Design the upper half of a small camera housing that tilts under a quadcopter. Datum: the tilt axis, at the camera's middle.

It tilts on a fixed lug, 15 mm across its two friction faces and 13 mm fore and aft. The lug's collar ends 19.5 mm above the axis. An M3 x 30 wing screw along the axis and a nut, 5.5 mm across flats and 2.4 mm thick, must lock any setting; the lower half has a post under the nut. Travel is 20 degrees up and 45 down, with firm stops. The camera's moment reaches 0.01 N m in a hard landing.

The lower half joins 12 mm below: 36 mm wide with 7 mm cut corners, from 24 mm ahead to 27 mm behind. Its four 2 mm screws rise 5.5 mm past the joint at ±11.5 mm, 18.3 mm ahead and 20.5 mm behind. A card holder, 14 x 1.8 mm, ends at the back, 11.5 mm below the axis. A bezel plugs the open front, 2 mm deep, and carries the sensor board, 1.2 mm thick, whose back lies 13.6 mm ahead of the axis and needs ribs behind it. Electronics give off 1 W. 20,000 a year.

Clamping and tilting happen in one place. Two cheeks, 1.2 mm thick, stand 15.1 mm apart over the 15 mm lug, and the wing screw needs to bend them only 0.05 mm each before they grip.

The screw's head bears on a round boss outside. Ribs carry its push from the outer wall to the cheek. On the other side ribs enclose the nut, so it cannot turn or drop back.

A hood of 18 mm radius about the axis covers the lug. Being round, it keeps 1.5 mm from the collar at every angle. The ends of its slot are cut at 20 and 45 degrees, so they meet the lug flat and stop the tilt over an area, not on an edge.

The case is ABS with 1.2 mm walls. Five vents on each side and the card's opening start at the joint, so the core forms them; only the pivot bore and its boss need a slide.

CAD program (CadQuery, mm):

```python
"""Camera top. The tilt axis runs along x at y = -2, z = 63; the camera looks toward -y, and z points up."""

import cadquery as cq
from math import cos, radians, sin, tan

WALL = 1.2  # of the case and the cheeks
CORNER_R, ROOT_R = WALL / 2, 0.4  # in the corners between walls, and at the roots of ribs and bosses
DRAFT = 1.0
PILOT_D = 1.6
BOSS_D = 4.6
LONG = 8
NUT_H = 2.4
TILT_Y, TILT_Z, TILT_UP, TILT_DOWN = -2, 63, -20, 45
LUG = (15, 13)
LUG_PAD = LUG[0] / 2
CHEEK_X, CHEEK_Z, CHEEK_LEAN = LUG_PAD + 0.05, TILT_Z - 5.5, 0.6
TILT_NUT_X, TILT_NUT_ROOM, TILT_RIB_Y = -CHEEK_X - WALL, 6.7, 3.35  # room from roof to post, and the ribs beside the nut
CAMERA_Z, CAMERA_W, CAMERA_CORNER, CAMERA_FRONT, CAMERA_BACK = 51, 36, 7, -26, 25
HOOD_R, HOOD_W = 18, 30
CASE_SCREWS, CASE_SCREW_Z = [(x, y) for x in (-11.5, 11.5) for y in (-20.3, 18.5)], 48.5
CASE_VENT_Y, CASE_VENT_PITCH, CASE_VENT_W = -13, 4.3, 1.6
CARD_HOLDER = (14, 1.8, 14)
CARD_Z = 0.5
SENSOR_Y = -16.8
SENSOR_T = 1.2
KNOB_X = 18.1


def slope(angle):
    return tan(radians(angle))


def turned(x, y, angle):
    """The point (x, y), turned about the origin."""
    a = radians(angle)
    return x * cos(a) - y * sin(a), x * sin(a) + y * cos(a)


def middle(edge):
    return edge.positionAt(0.5)


def joints(body, more):
    """Fuses two bodies and selects the edges along which they meet."""
    old = cq.Compound.makeCompound(body.edges().vals() + more.edges().vals())
    return body.union(more).edges().filter(lambda edge: old.distance(cq.Vertex.makeVertex(*middle(edge).toTuple())) > 1e-3)


def peg(d, z0, z1, spots=((0, 0),), draft=DRAFT):
    """Round bosses or cored holes: d across at z0, narrowing by the draft toward z1."""
    height = abs(z1 - z0)
    radii = (d / 2, d / 2 - height * slope(draft))[::1 if z1 > z0 else -1]
    one = cq.Solid.makeCone(*radii, height, cq.Vector(0, 0, min(z0, z1)))
    return cq.Workplane().pushPoints(spots).eachpoint(lambda loc: one.moved(loc))


def pilot(z0, z1, spots):
    """Deep cored holes for tapping screws, which enter at z0."""
    return peg(PILOT_D + 0.08, z0, z1, spots, 0.7)


def block(length, width, z0, z1, spots=((0, 0),), draft=DRAFT):
    """Ribs, pads or pockets: length by width at z0, narrowing by the draft toward z1."""
    less = 2 * abs(z1 - z0) * slope(draft)
    one = (
        cq.Workplane(origin=(0, 0, z0))
        .rect(length, width)
        .workplane(offset=z1 - z0)
        .rect(length - less, width - less)
        .loft(ruled=True)
        .val()
    )
    return cq.Workplane().pushPoints(spots).eachpoint(lambda loc: one.moved(loc))


def cross_pin(d, x0, x1, y, z):
    return cq.Workplane().cylinder(abs(x1 - x0), d / 2).rotate((0, 0, 0), (0, 1, 0), 90).translate(((x0 + x1) / 2, y, z))


def octagon(y, inset):
    """The camera's section; its sides lean in from the seam."""
    half, flat, lean = CAMERA_W / 2 - inset, CAMERA_W / 2 - CAMERA_CORNER - 0.41 * inset, 0.6
    right = [(flat, -half), (half - lean, -flat), (half, 0), (half - lean, flat), (flat, half)]
    points = right + [(-x, -z) for x, z in right]
    return cq.Wire.makePolygon([cq.Vector(x, y, CAMERA_Z + z) for x, z in points], close=True)


def case_form(side, inset=0):
    """The upper (1) or lower (-1) half of the camera's case; with an inset, the rounded room inside."""
    front, seam = CAMERA_FRONT - 3 * bool(inset), CAMERA_Z - bool(inset)
    length = CAMERA_BACK - inset - front
    rows = ((front, inset), (CAMERA_BACK - 3 - 0.4 * inset, inset), (CAMERA_BACK, 3 + 1.4 * inset))
    form = cq.Workplane(obj=cq.Solid.makeLoft([octagon(y, step) for y, step in rows], True))
    form = form.intersect(block(2 * CAMERA_W, length, seam, CAMERA_Z + CAMERA_W, [(0, front + length / 2)], 0.6))
    if inset:
        form = form.edges().filter(lambda edge: middle(edge).y > CAMERA_FRONT and middle(edge).z > CAMERA_Z + 1).fillet(CORNER_R)
    if side < 0:
        return form.mirror("XY", (0, 0, CAMERA_Z))
    hood = (
        cross_pin(2 * (HOOD_R - inset), -HOOD_W, HOOD_W, TILT_Y, TILT_Z)
        .intersect(block(HOOD_W - 2 * inset, 4 * HOOD_R, TILT_Z - 2, TILT_Z + HOOD_R + 1, draft=9))
        .edges()
        .filter(lambda edge: edge.geomType() != "LINE")
        .fillet(2 - inset)
    )
    return form.union(hood) if inset else joints(form, hood).fillet(CORNER_R)


def case_vents(side, numbers):
    spots = [(x, CASE_VENT_Y + k * CASE_VENT_PITCH) for x in (-CAMERA_W / 2, CAMERA_W / 2) for k in numbers]
    return block(2 * WALL + 1.8, CASE_VENT_W + 0.2, CAMERA_Z, CAMERA_Z + side * 8, spots)


def sensor_stops(side):
    """Ribs behind the sensor board."""
    return block(6, 1, CAMERA_Z + side * 0.3, CAMERA_Z + side * CAMERA_W, [(x, SENSOR_Y + SENSOR_T + 0.7) for x in (-15.5, 15.5)], -0.6)


def card_window(side):
    """The holder of the microSD card, 11 x 1, ends flush with the back, where a fingertip clicks the card in and out."""
    return block(CARD_HOLDER[0] + 0.4, 6, CAMERA_Z, CAMERA_Z + CARD_Z + side * (CARD_HOLDER[1] / 2 + 0.2), [(0, CAMERA_BACK)])


def lug_way():
    """The slot in the hood and the room between the cheeks, which widens upward; the slot's ends lie flat on the lug and stop the tilt."""
    front, back = [[turned(side * (LUG[1] / 2 - 0.1), up, -tilt) for up in (HOOD_R / 2, 2 * HOOD_R)] for side, tilt in ((-1, TILT_UP), (1, TILT_DOWN))]
    edge = [(CHEEK_X + (z - TILT_Z) * slope(CHEEK_LEAN), z) for z in (CHEEK_Z, TILT_Z + HOOD_R + 1)]
    room = (
        cq.Workplane("XZ", origin=(0, 2 * HOOD_R, 0))
        .polyline([*edge, *[(-x, z) for x, z in edge[::-1]]])
        .close()
        .extrude(4 * HOOD_R)
    )
    slot = (
        cq.Workplane("YZ", origin=(-HOOD_W, TILT_Y, TILT_Z))
        .polyline([(front[0][0], -HOOD_R), (back[0][0], -HOOD_R), *back, *front[::-1]])
        .close()
        .extrude(2 * HOOD_W)
    )
    return room.intersect(slot)


def cheek_block(half):
    """Both cheeks and the room between them; half is its half width at the pivot."""
    levels = (CHEEK_Z, TILT_Z + HOOD_R + 1)
    across, along = [(half + (z - TILT_Z) * slope(CHEEK_LEAN), z) for z in levels], [(LUG[1] / 2 + (z - CHEEK_Z) * slope(4), z) for z in levels]
    wide, deep = [
        cq.Workplane(plane, origin=origin)
        .polyline([*edge, *[(-x, z) for x, z in edge[::-1]]])
        .close()
        .extrude(2 * HOOD_R)
        for plane, origin, edge in (("XZ", (0, TILT_Y + HOOD_R, 0), across), ("YZ", (-HOOD_R, TILT_Y, 0), along))
    ]
    return wide.intersect(deep)


def on_rib_flanks(edges):
    """The edges on the flanks of the cheeks' ribs; the nut's trap between two of them keeps its corners."""
    return edges.filter(lambda edge: (TILT_RIB_Y if middle(edge).x < 0 else 0) < abs(middle(edge).y - TILT_Y) < TILT_RIB_Y + 1.5)


roof, trap_x = TILT_Z + HOOD_R, -TILT_NUT_X + 4

# cheeks that squeeze the lug, and the nut's trap: sides, back and roof
inside = peg(BOSS_D - 0.4, CAMERA_Z, roof, CASE_SCREWS, -0.8).combine()
inside = inside.union(sensor_stops(1)).union(cheek_block(CHEEK_X + WALL))
ribs = block(9, 1, TILT_Z - 3.5, roof, [(x, TILT_Y + y) for x in (-trap_x, trap_x) for y in (-TILT_RIB_Y, TILT_RIB_Y)], -0.6)
inside = on_rib_flanks(joints(inside, ribs)).filter(lambda edge: edge.Length() > HOOD_R).fillet(ROOT_R)
inside = inside.union(block(1, 1.6, TILT_Z - 3.5, roof, [(TILT_NUT_X - NUT_H - 0.8, TILT_Y + y) for y in (-2.6, 2.6)], -0.6))
trap_roof = block(9, 1, TILT_Z + TILT_NUT_ROOM / 2, roof, [(-trap_x, TILT_Y)], -0.6)
inside = joints(inside, trap_roof).filter(lambda edge: edge.Length() > HOOD_R / 2).fillet(ROOT_R)
inside = inside.intersect(case_form(1, WALL / 2))

case = case_form(1).union(cross_pin(8, HOOD_W / 2 - 1.6, KNOB_X, TILT_Y, TILT_Z)).cut(case_form(1, WALL))
roots = joints(case, inside).filter(lambda edge: middle(edge).z > TILT_Z - 3)
of_ribs = on_rib_flanks(roots).filter(lambda edge: abs(middle(edge).x) > CHEEK_X + 2 * WALL)
of_rear_bosses = roots.filter(lambda edge: middle(edge).y > CASE_SCREWS[1][1] - BOSS_D)
case = (
    roots.newObject(of_ribs.vals() + of_rear_bosses.vals())
    .fillet(ROOT_R)
    .cut(lug_way())
    .cut(cross_pin(3.2, TILT_NUT_X - 1, KNOB_X, TILT_Y, TILT_Z))
    .cut(pilot(CAMERA_Z, CASE_SCREW_Z + LONG + 1, CASE_SCREWS))
    .cut(case_vents(1, (0, 1, 4, 5, 6)))
    .cut(card_window(1))
)

result = case
```
